Four workstations stand side by side on a tray floor. We need one piece that locates their front ends and holds them down, while each can still be drawn out backwards by hand.

Datum: the middle of the tray's front edge, on top of the floor; y runs back, z up, in mm. The tray's front lip has its inner face at y 1.5, and the side walls are at x ±217.5.

The workstations are centred at x ±53.5 and ±160.5. Each has a base plate 97 wide and 2.5 thick, whose underside is to sit at z 3.5. The plate's front end is at y 11 and the body starts at y 17. The floor has 3.2 holes at y 21, 19 either side of each workstation's centre, and windows 16 x 11 at x ±88 and ±191, y 30, to be kept open.

A jerk lifts or pushes each workstation with 60 N. Indoor use. 2,000 a year.

The front end must be held without anything to undo, so the plate slides under a fixed hem. The strip is 1.5 mm DC01, punched and formed on the turret, bent, hemmed and powder coated.

A rib 2 mm high on the 1.5 mm strip gives the 3.5 mm seat. The hem's underside is at 6.5 mm, which leaves 3 mm for the 2.5 mm plate. The hem reaches back to y 17, so it covers 6 mm of plate and stops the body. A 60 N lift acts about 10 mm from the hem's bend: 60 x 10 / (97 x 1.5² / 6) = 16.5 MPa.

Sideways, three dividers 4 mm high stand between the plates, with about 0.5 mm play at the plate's underside. A cheek at each end stands 1 mm outside the last plate. The hem stops 3 mm short of the cheeks, so the bends stay apart. Eight rivets hold the strip. It also has five narrow slots behind the rib.

The part in CadQuery (millimetres):

```python
"""Front strip."""

import cadquery as cq

SIDES = (-1, 1)


def both_sides(*offsets):
    return sorted({side * offset for side in SIDES for offset in offsets})


SHEET = 1.5
RIVET_HOLE = 3.2
WINDOW = (16, 11, 2)
WINDOWS = [(x, 30) for x in both_sides(88, 191)]
SOLE_T = 2.5
SOLE_PLAY = 0.5
SEAT_H = 3.5  # of the rib's top over the floor
HOLD_H = SEAT_H + SOLE_T + SOLE_PLAY
BAY_PITCH = 107
BAY_XS = [(i - 1.5) * BAY_PITCH for i in range(4)]
BAY_W = 99
STRIP_FRONT, STRIP_BACK = 3, 41
HEM_W, HEM_R, HEM_BACK = 414, (HOLD_H - SHEET) / 2, 17
HEM_Y = STRIP_FRONT + SHEET + HEM_R
HEM_HOLE, HEM_HOLES = 2, [(x, 11.5) for x in both_sides(65, 194)]
RIB_L, RIB_W, RIB_R, RIB_H, RIB_Y = 400, 2, 0.5, SEAT_H - SHEET, 14  # under the hem
DIVIDER_L, DIVIDER_W, DIVIDER_R, DIVIDER_H = 6, 5, 2, 4
DIVIDERS = [(x, 31) for x in both_sides(0, BAY_PITCH)]  # they stop short of the slots and the rear edge
CHEEK_X, CHEEK_FRONT, CHEEK_H = BAY_XS[-1] + BAY_W / 2, HEM_Y + SHEET, HOLD_H + SHEET
NOSE_SLOT, END_SLOT, SLOT_Y = (53, 2, 0.5), (18, 2, 0.5), 20  # the end slots stop short of the cheeks' bends
NOSE_SLOTS, END_SLOTS = [(x, SLOT_Y) for x, _ in DIVIDERS], [(x, SLOT_Y) for x in both_sides(196)]
STRIP_RIVETS = [(bay + x, 21) for bay in BAY_XS for x in both_sides(19)]


def emboss(sheet, spots, t, length, width, r, h):
    """Presses a flat up by h, with 45 degree walls, into the sheet that lies on z = 0."""
    outline = cq.Sketch().rect(length + 2 * h, width + 2 * h).vertices().fillet(r + h)
    form = cq.Workplane("XY").placeSketch(outline).extrude(h, taper=45)
    for x, y in spots:
        sheet = sheet.union(form.translate((x, y, t))).cut(form.translate((x, y, 0)))
    return sheet


# Open hem, under which the soles' front ends go
hem_mid = CHEEK_H / 2
hem = (
    cq.Workplane("YZ")
    .moveTo(CHEEK_FRONT, 0)
    .lineTo(HEM_Y, 0)
    .threePointArc((STRIP_FRONT, hem_mid), (HEM_Y, CHEEK_H))
    .lineTo(HEM_BACK, CHEEK_H)
    .lineTo(HEM_BACK, HOLD_H)
    .lineTo(HEM_Y, HOLD_H)
    .threePointArc((HEM_Y - HEM_R, hem_mid), (HEM_Y, SHEET))
    .lineTo(CHEEK_FRONT, SHEET)
    .close()
    .extrude(HEM_W / 2, both=True)
)

# A cheek at each end and the dividers hold the soles sideways; they stand on the rib
depth = STRIP_BACK - CHEEK_FRONT
inside = (
    cq.Workplane("XY", origin=(0, CHEEK_FRONT, SHEET))
    .box(2 * CHEEK_X, depth, CHEEK_H - SHEET, centered=(True, False, False))
    .edges("|Y and <Z")
    .fillet(SHEET)
)
strip = (
    cq.Workplane("XY", origin=(0, CHEEK_FRONT, 0))
    .box(2 * (CHEEK_X + SHEET), depth, CHEEK_H, centered=(True, False, False))
    .edges("|Y and <Z")
    .fillet(2 * SHEET)
    .cut(inside)
    .union(hem)
)
strip = emboss(strip, [(0, RIB_Y)], SHEET, RIB_L, RIB_W, RIB_R, RIB_H)
strip = emboss(strip, DIVIDERS, SHEET, DIVIDER_W, DIVIDER_L, DIVIDER_R, DIVIDER_H)

for spots, (length, width, r) in (WINDOWS, WINDOW), (NOSE_SLOTS, NOSE_SLOT), (END_SLOTS, END_SLOT):
    strip = strip.cut(
        cq.Workplane("XY").pushPoints(spots).rect(length, width).extrude(SHEET).edges("|Z").fillet(r)
    )
strip = strip.cut(cq.Workplane("XY").pushPoints(STRIP_RIVETS).circle(RIVET_HOLE / 2).extrude(SHEET))
strip = strip.cut(
    cq.Workplane("XY").workplane(offset=HOLD_H).pushPoints(HEM_HOLES).circle(HEM_HOLE / 2).extrude(SHEET)
)

result = strip
```
